Between a motor's front bearing and its holding brake, one piece must clamp the bearing and seat the brake. Datum: rear side face of the bearing's outer ring; z rearward, angles from +x.

- Bearing: 80 mm outside; touch only the outer ring, beyond 34 mm radius.
- Shield hub: its rear face is at z = -1.15, and the bearing must be clamped before the cap meets it.
- Brake: flat face at z = 6.5, with a 62 mm bore, 2.5 mm deep; its rotating sleeve is 49 mm across.
- On a 90 mm circle: four M5 screws from the front hold this piece (45°, 135° and so on); four more pass through to the brake (0°, 90° and so on).
- Two 5 mm dowels on that circle, at 67.5° and 202.5°, are carried by this piece and stand out 6.5 mm in front, into the hub, and 6 mm behind, into the brake. They alone locate the brake and take 108 Nm.
- Within 130 mm diameter; dry, about 100 °C; 3,000 a year.

Every face is round, so the cap is turned from bar. Free-cutting steel suits the turning and the many holes, and holds M5 threads in a thin plate; zinc protects it.

The plate is 7.5 mm thick and 104 mm across. A recess 80.1 mm wide and 1 mm deep takes the bearing's outer ring. The front face thus ends at z = -1, 0.15 mm short of the hub, so the screws load the bearing first. Inside 68 mm the face is cut back another 1 mm to clear the bearing's seal, and the 54 mm bore leaves 2.5 mm round the brake's sleeve.

Four holes are tapped M5 and four are 5.5 mm clear. The two dowel holes are 5 mm for a press fit. The dowels stand 83 mm apart and take 1,300 N each, or 66 MPa. A rear pilot of 61.6 mm has 0.4 mm of play in the brake's bore, so it cannot fight the dowels.

CAD program (CadQuery, mm):

```python
"""Bearing cap; z = 0 is its front face, 1 mm in front of the brief's datum."""

from math import cos, radians, sin
import cadquery as cq

CORNERS = (45, 135, 225, 315)
CLEAR = {3: 3.4, 4: 4.5, 5: 5.5, 6: 6.6, 8: 9}  # ISO 273, medium
CAP_Y = 31
HUB_SCREW_R = 45
CAP_SCREW_ANGLES, BRAKE_SCREW_ANGLES = CORNERS, (0, 90, 180, 270)
FRONT_BEARING, FRONT_BEARING_Y = (35, 80, 21), 11  # 6307
FRONT_BEARING_END_Y = FRONT_BEARING_Y + FRONT_BEARING[2]
RING_RELIEF_D = 68
CAP_D, CAP_BORE_D, CAP_T, CAP_PILOT_D, CAP_PILOT_H = 104, 54, 7.5, 62, 2
CAP_PILOT_PLAY = 0.4  # the dowels alone locate the brake's magnet
BRAKE_DOWEL = (5, 20)
BRAKE_DOWEL_ANGLES = (67.5, 202.5)


def polar(radius, angle):
    return radius * cos(radians(angle)), radius * sin(radians(angle))


def around(radius, angles):
    return [polar(radius, a) for a in angles]


CAP_RECESS = FRONT_BEARING_END_Y - CAP_Y
CAP_INSIDE = [
    (FRONT_BEARING[1] / 2 + 0.4, 0),
    (FRONT_BEARING[1] / 2 + 0.05, 0.35),
    (FRONT_BEARING[1] / 2 + 0.05, CAP_RECESS),
    (RING_RELIEF_D / 2, CAP_RECESS),
    (RING_RELIEF_D / 2, CAP_RECESS + 1),
    (CAP_BORE_D / 2, CAP_RECESS + 1),
]
CAP_PILOT_R = (CAP_PILOT_D - CAP_PILOT_PLAY) / 2
CAP_BACK = [
    (CAP_PILOT_R - 0.5, CAP_T + CAP_PILOT_H),
    (CAP_PILOT_R, CAP_T + CAP_PILOT_H - 0.5),
    (CAP_PILOT_R, CAP_T),
    (CAP_D / 2 - 0.5, CAP_T),
    (CAP_D / 2, CAP_T - 0.5),
]

cap = (
    cq.Workplane("XZ")
    .polyline([*CAP_INSIDE, (CAP_BORE_D / 2, CAP_T + CAP_PILOT_H), *CAP_BACK, (CAP_D / 2, 0.5), (CAP_D / 2 - 0.5, 0)])
    .close()
    .revolve(360, (0, 0), (0, 1))
    .copyWorkplane(cq.Workplane("XY", origin=(0, 0, CAP_T)))
    .pushPoints(around(HUB_SCREW_R, CAP_SCREW_ANGLES))
    .hole(5)
    .pushPoints(around(HUB_SCREW_R, BRAKE_SCREW_ANGLES))
    .hole(CLEAR[5])
    .pushPoints(around(HUB_SCREW_R, BRAKE_DOWEL_ANGLES))
    .hole(BRAKE_DOWEL[0])
)

result = cap
```
